Each of the robot's hands ends in a slanted flat face with a teal band round the palm. Design the piece that makes this band; with two hands a robot we need 100 a year. The forearm is a hollow shell, and its cut end is egg-shaped, about 101 mm long and 70 mm wide. The shell is made of an inner and an outer half, screwed together so that it can be opened again. Their joint crosses the cut end: the lowest 15 mm of its length belong to the outer half, the rest to the inner one. The piece sits on that end and should continue the forearm's outline. A white palm cap is fixed on its other face, with the same outline at 87 % of the size, so a teal border shows round it. The forearm weighs about 0.3 kg and only gestures, so there is no load but a visitor's touch.

The band needs its own colour right through, because its edge gets touched and paint would chip there. I print it in teal resin, 3 mm thick. The outline is the forearm's own at the joint and shrinks to 98 % at the outer face, so the edge leans in slightly. The cap covers 87 %, which leaves a border about 5 to 6 mm wide at the ends of the egg and about 4 mm at its sides. The middle is open at half the outline's size, roughly 50 by 35 mm. What remains is a broad flat land for adhesive on both faces: the rim of the forearm's inner half on one, the cap's on the other. The lowest 15 mm, over the outer half, stay free of adhesive, or the ring would lock the two halves together.

The part in CadQuery (millimetres):

```python
"""Palm ring."""

import math
import cadquery as cq

BACK = (0, 1, 0)
FOREARM = ((-240, 40, 42, 10), (-160, 45, 47, 7), (-90, 46, 48, 4), (-20, 42, 44, 1), (30, 38, 39, 0))
ARM_FULLNESS = 2.25
PALM_AT, PALM_TILT, PALM_RING = (-15, 0, -194), 29, 3


def oblong(w, h):
    corners = [cq.Vector(u * w / 2, v * h / 2, 0) for u, v in ((1, -1), (1, 1), (-1, 1), (-1, -1))]
    return cq.Face.makeFromWires(cq.Wire.makePolygon(corners, close=True))


def curvatures(rows):
    zs, out = [r[0] for r in rows], []
    for column in zip(*(r[1:] for r in rows)):
        m, u = [0.0] * len(zs), [0.0] * len(zs)
        for i in range(1, len(zs) - 1):
            share = (zs[i] - zs[i - 1]) / (zs[i + 1] - zs[i - 1])
            pivot = share * m[i - 1] + 2
            kink = (column[i + 1] - column[i]) / (zs[i + 1] - zs[i]) - (column[i] - column[i - 1]) / (zs[i] - zs[i - 1])
            m[i], u[i] = (share - 1) / pivot, (6 * kink / (zs[i + 1] - zs[i - 1]) - share * u[i - 1]) / pivot
        for i in range(len(zs) - 2, -1, -1):
            m[i] = m[i] * m[i + 1] + u[i]
        out.append(m)
    return out


def row_at(rows, z):
    """The sizes between the rows, on a cubic spline."""
    k = max(0, min(len(rows) - 2, sum(r[0] <= z for r in rows) - 1))
    h = rows[k + 1][0] - rows[k][0]
    t = (z - rows[k][0]) / h
    return [(1 - t) * p + t * q + (((1 - t) ** 3 - 1 + t) * m[k] + (t ** 3 - t) * m[k + 1]) * h * h / 6 for p, q, m in zip(rows[k][1:], rows[k + 1][1:], curvatures(rows))]


def round_about(half, depth, fullness, turn):
    s, c = math.sin(math.radians(turn)), math.cos(math.radians(turn))
    r = (abs(s) ** fullness + abs(c) ** fullness) ** (-1 / fullness)
    return half * r * s, -depth * r * c


def steps(low, high, most, least=3):
    count = max(least, math.ceil(abs(high - low) / most))
    return [low + (high - low) * k / count for k in range(count + 1)]


def ring(points):
    return cq.Wire.assembleEdges([cq.Edge.makeSpline(points, periodic=True, parameters=list(range(len(points) + 1)))])


def limb(rows, bottom):
    """An arm's body, closed by a dome of that depth."""
    def sizes(z):
        half, depth, drift = row_at(rows, z)
        beyond = max((rows[0][0] + bottom - z) / bottom, 0)
        share = math.sqrt(max(1 - beyond ** 2, 0))
        return half * share, depth * share, drift, 2 + (ARM_FULLNESS - 2) * share ** 4
    heights = steps(rows[0][0] + 0.15, rows[-1][0], 0.05)
    widths = [sizes(z)[0] for z in heights]
    run = [0]
    for k in range(1, len(heights)):
        run.append(run[-1] + math.hypot(heights[k] - heights[k - 1], widths[k] - widths[k - 1]))
    sections = []
    for goal in steps(0, run[-1], 13):
        z = heights[min(range(len(run)), key=lambda k: abs(run[k] - goal))]
        half, depth, drift, full = sizes(z)
        sections.append(ring([cq.Vector(*round_about(half, depth, full, turn), z) + cq.Vector(drift, 0, 0) for turn in range(140, 500, 20)]))
    return cq.Solid.makeLoft(sections)


FOREARM_DOME = 75
PALM = cq.Plane(PALM_AT, xDir=BACK, normal=(-math.cos(math.radians(PALM_TILT)), 0, -math.sin(math.radians(PALM_TILT))))


def palm_outline():
    """The forearm's slanted end, about its middle; and that middle."""
    cut = oblong(300, 300).moved(cq.Location(PALM)).intersect(limb(FOREARM, FOREARM_DOME))
    face = PALM.toLocalCoords(cut.Faces()[0])
    middle, wire = face.Center(), face.outerWire()
    points = [cq.Vector(p.x - middle.x, p.y - middle.y, 0) for p in wire.positions([k / 32 for k in range(32)])]
    return points, cq.Vector(0, middle.y, 0)


points, middle = palm_outline()


def palm_loft(sections):
    return cq.Solid.makeLoft([ring([middle + p * share + cq.Vector(0, 0, z) for p in points]) for share, z in sections])


result = cq.Workplane(obj=palm_loft(((1, 0), (0.98, PALM_RING)))).cut(
    cq.Workplane(obj=palm_loft(((0.5, -1), (0.5, PALM_RING + 1))))
)
```
